The cabinet of a filling machine has four long members: front and rear, at deck level and at floor level. We need 160 a year. Measure from mid-length.

- Posts 50 mm square meet it at 0 and ±887; cross members butt on its inner face.
- At deck level, M6 screws come from above at 0 and ±463.
- At floor level, M6 screws come from above at ±123 and ±763, and the feet's M20 studs rise up to 35 mm into it from below at ±887.
- M6 screws at ±840 hold a 49 mm wide cover strip on the outer face.

No screw can be reached from behind. With its ends closed, it must stay within 1824 mm. Each member carries up to 1.9 kN, spread between corner supports 1774 apart. Splashes of wash water reach it.

Square tube 50 × 50 × 3 in S235 matches the posts and welds to them directly. Sawn to 1818, it leaves 3 mm at each end for a welded cap.

One drilling pattern serves all four places. The deck and foot holes share one face, and the floor holes lie opposite; turned over, the deck rail becomes the floor rail. Some holes stay unused in each place.

The M6 points are 9 mm holes for blind rivet nuts, since nobody can hold a nut inside. The 22 mm foot holes pass one wall only, and the stud ends in the 44 mm hollow. All but the foot holes are drilled after welding, so that weld shrinkage does not shift them. The frame is then powder-coated, since bare S235 would rust under the wash water, and the rivet nuts are set last.

At mid-span, 1900 × 1774 / 8 = 421 N m. Across the deck screw's hole that gives about 60 N/mm², a quarter of the yield strength.

The model, in OpenSCAD:

```openscad
// Long rail. It takes the deck on top; turned over, it is the lower rail and takes the floor and the feet's studs.

$fn = 96;

// Rotations that point a cutter's +z axis along its way
BACK = [-90, 0, 0];
UP = [0, 0, 0];
DOWN = [180, 0, 0];
SIDES = [-1, 1];
RIVET_NUT_D = 9; // M6
RIVET_NUT_HEAD = 0.5;
eps = 0.01;

function grid(xs, ys, z = 0) = [for (x = xs, y = ys) [x, y, z]];
function pair(size) = [-size / 2, size / 2];

LENGTH = 1824;
TUBE = 50;
TUBE_WALL = 3;
TUBE_R = 5;
FOOT_HOLE = 22;
LONG_RAIL = LENGTH - 2 * TUBE_WALL;
POST_X = (LENGTH - TUBE) / 2;
DECK_SCREWS_X = [-463, 0, 463];
LONG_TRIM_SCREWS = pair(1680);
FLOOR_X = 443;
FLOOR_SCREWS = pair(640);
RAIL_FLOOR_SCREWS = [for (side = SIDES, x = FLOOR_SCREWS) side * FLOOR_X + x];

module rounded_square(size, r) {
    offset(r = r) square(size - 2 * r, center = true);
}

module holes(d, points, way, depth) {
    for (p = points)
        translate(p) rotate(way) translate([0, 0, -eps])
            cylinder(d = d, h = depth + 2 * eps);
}

module lead_ins(d, points, way, size) {
    for (p = points)
        translate(p) rotate(way) translate([0, 0, -eps])
            cylinder(r1 = d / 2 + size + eps, r2 = d / 2, h = size + eps);
}

// Bores with a lead-in.
module seats(d, points, way, depth, lead) {
    holes(d, points, way, depth);
    lead_ins(d, points, way, lead);
}

module rivet_nut_holes(points, way) {
    seats(RIVET_NUT_D, points, way, TUBE_WALL, RIVET_NUT_HEAD);
}

// A square tube along x, centred on the origin.
module square_tube(length) {
    rotate([90, 0, 90])
        linear_extrude(length, center = true)
            difference() {
                rounded_square(TUBE, TUBE_R);
                rounded_square(TUBE - 2 * TUBE_WALL, TUBE_R - TUBE_WALL);
            }
}

difference() {
    square_tube(LONG_RAIL);
    holes(FOOT_HOLE, grid(pair(2 * POST_X), [0], TUBE / 2), DOWN, TUBE_WALL);
    rivet_nut_holes(grid(DECK_SCREWS_X, [0], TUBE / 2), DOWN);
    rivet_nut_holes(grid(RAIL_FLOOR_SCREWS, [0], -TUBE / 2), UP);
    rivet_nut_holes(grid(LONG_TRIM_SCREWS, [-TUBE / 2]), BACK);
}
```
